Design the piece that holds a pneumatic marking stylus on its X runner and ties it to the drive belt. Heights count from the stylus's shoulder, depths forward from the runner's face: the runner has M3 threads 20 mm apart in height and 15 mm across, centred 34 mm up; the belt, 6 mm wide, runs 58 mm up with its back at depth zero, and its toothed clamp plate has M3 threads 6 mm above and below. The stylus has a spigot of 8.97 mm, 18 mm long, on an axis 18 mm deep, above a shoulder 27 mm across; a loose steel cap, 30 mm wide and 12.7 mm high, grips it from the front with two M3 screws 7.5 mm each side and 5 mm up. Thrust is 39 N upward, hammering, and the belt pulls up to 60 N. 300 a year.

Runner face and belt back lie in one plane, so the carriage is an 8 mm plate, 30 × 67 mm, flat at the back, with a holder at its foot. It is 6061 to keep the moving mass low.

The stylus must come back to the same place after service. A reamed 9 mm seat runs 19 mm up through the holder. Its top 6 mm are a closed ring, which centres the spigot even before the cap is on. Below that the seat is cut open 0.25 mm short of its middle, so the cap pulls across a gap and really clamps. The holder has nearly 9 mm of thread for the cap's screws.

The seat is reamed in the solid block, which is then milled round it; reaming a half-open bore would let the tool wander.

Thrust acts 14 mm from the plate's middle: 39 × 14 = 546 N mm. Across the runner's screw heads 18 mm of width remains, so stress is under 3 MPa. The screw heads lie sunk.

CAD program (build123d, mm):

```python
"""Carriage. y runs up from the stylus's shoulder; z = 0 lies on the runner."""

from build123d import *

PLATE_T = 8
RUNNER_HOLES = [(a, b) for a in (-7.5, 7.5) for b in (-10, 10)]
CLAMP_PITCH = 12
STYLUS_Z = 164
HOLDER_W, HOLDER_D, HOLDER_H, LEDGE_H, CLAMP_GAP = 30, 36, 13, 6, 0.5
CLAMP_SCREW_X, CLAMP_SCREW_Z = 7.5, 5
X_RAIL_Z = 198
X_BELT_Z = 222
CARRIAGE_TOP = X_BELT_Z + 9
SPIGOT_D = 9
CLEAR = {3: 3.4, 4: 4.5, 5: 5.5, 6: 6.6, 8: 9}
UP = (0, 0, 1)
DOWN = (0, 0, -1)
RIGHT = (1, 0, 0)
BACK = (0, 1, 0)
ON = (Align.CENTER, Align.CENTER, Align.MIN)


def on(at, up, x=None):
    """A place at a point, with its z along up."""
    return Location(Plane(at, x_dir=x or (BACK if up[0] else RIGHT), z_dir=up))


def slab(x0, x1, y0, y1, z0, z1, mode=Mode.ADD):
    with Locations((x0, y0, z0)):
        Box(x1 - x0, y1 - y0, z1 - z0, align=Align.MIN, mode=mode)


def boss(points, way, d, length, mode=Mode.ADD):
    with Locations(*[on(p, way) for p in points]):
        Cylinder(d / 2, length, align=ON, mode=mode)


def drill(points, way, d, depth):
    boss(points, way, d, depth, Mode.SUBTRACT)


def counterbore(points, way, m, depth, head_d, head_depth):
    drill(points, way, CLEAR[m], depth)
    drill(points, way, head_d, head_depth)


CLAMP_SEAT = (HOLDER_D - CLAMP_GAP) / 2

high, w = CARRIAGE_TOP - STYLUS_Z, HOLDER_W / 2
with BuildPart() as carriage:
    slab(-w, w, 0, high, 0, PLATE_T)
    slab(-w, w, 0, HOLDER_H, 0, CLAMP_SEAT)
    slab(-w, w, HOLDER_H, HOLDER_H + LEDGE_H, 0, HOLDER_D)
    drill([(0, 0, HOLDER_D / 2)], BACK, SPIGOT_D, HOLDER_H + LEDGE_H)
    drill([(side * CLAMP_SCREW_X, CLAMP_SCREW_Z, 0) for side in (-1, 1)], UP, 3, CLAMP_SEAT)
    drill([(side * CLAMP_SCREW_X, CLAMP_SCREW_Z, 0) for side in (-1, 1)], UP, CLEAR[3], 9)
    counterbore([(a, X_RAIL_Z - STYLUS_Z + b, PLATE_T) for a, b in RUNNER_HOLES], DOWN, 3, PLATE_T, 6, 3)
    drill([(0, X_BELT_Z - STYLUS_Z + side * CLAMP_PITCH / 2, 0) for side in (-1, 1)], UP, CLEAR[3], PLATE_T)

result = carriage.part
```
